Two flat aluminium plates, each 2 mm thick, form the body of a small walking robot. Something must hold them apart and together at four points away from the leg drives.

- Distance between the plates' inner faces: 40 mm.
- Each plate has a 3.4 mm hole at every point, and an M3 x 6 button-head screw comes through it from outside.
- The robot weighs 2.4 kg and may be picked up by its upper plate; that plate also carries 0.5 kg.
- Cables run close by, so the part should be slim and free of sharp edges.
- The upper plate comes off for service, so the threads must stand repeated use.
- Dry indoor use, black finish.
- 1,600 a year.

A round post with a thread in each end does the whole job. I turn it from 6 mm bright bar in 6061-T6, 40 mm long, so the bar's own surface is the outside and only the ends are worked.

The screw loses 2 mm in the plate and enters 4 mm. The M3 thread is 7 mm deep, so the screw can never bottom before it clamps. The 2.5 mm drill runs 2.5 mm deeper to give the tap room.

Strength is no issue. Even if one post carried the whole 2.4 kg, 24 N on the ring between thread and outside, 21 mm², is about 1 MPa. The diameter is set by the thread: 6 mm leaves a 1.5 mm wall round it and a seat wider than the plate's 3.4 mm hole.

Both ends have a 0.3 mm chamfer for the cables' sake. The post is anodised black with its threads masked, so that they keep their size.

CAD program (FreeCAD, mm):

```python
"""Body post."""

import FreeCAD as App
import Part
from FreeCAD import Vector

PLATE_GAP = 40
POST_D = 6
POST_THREAD = 7
length = PLATE_GAP
thread = POST_THREAD

bar = Part.makeCylinder(POST_D / 2, length)
bar = bar.makeChamfer(0.3, [e for e in bar.Edges if isinstance(e.Curve, Part.Circle)])
for base, direction in (
    (Vector(0, 0, length), Vector(0, 0, -1)),
    (Vector(0, 0, 0), Vector(0, 0, 1)),
):
    if 2 * thread < length:
        bar = bar.cut(Part.makeCylinder(2.5 / 2, thread + 2.5, base, direction))
    bar = bar.cut(Part.makeCylinder(3 / 2, thread, base, direction))

result = bar
Part.show(result)
```
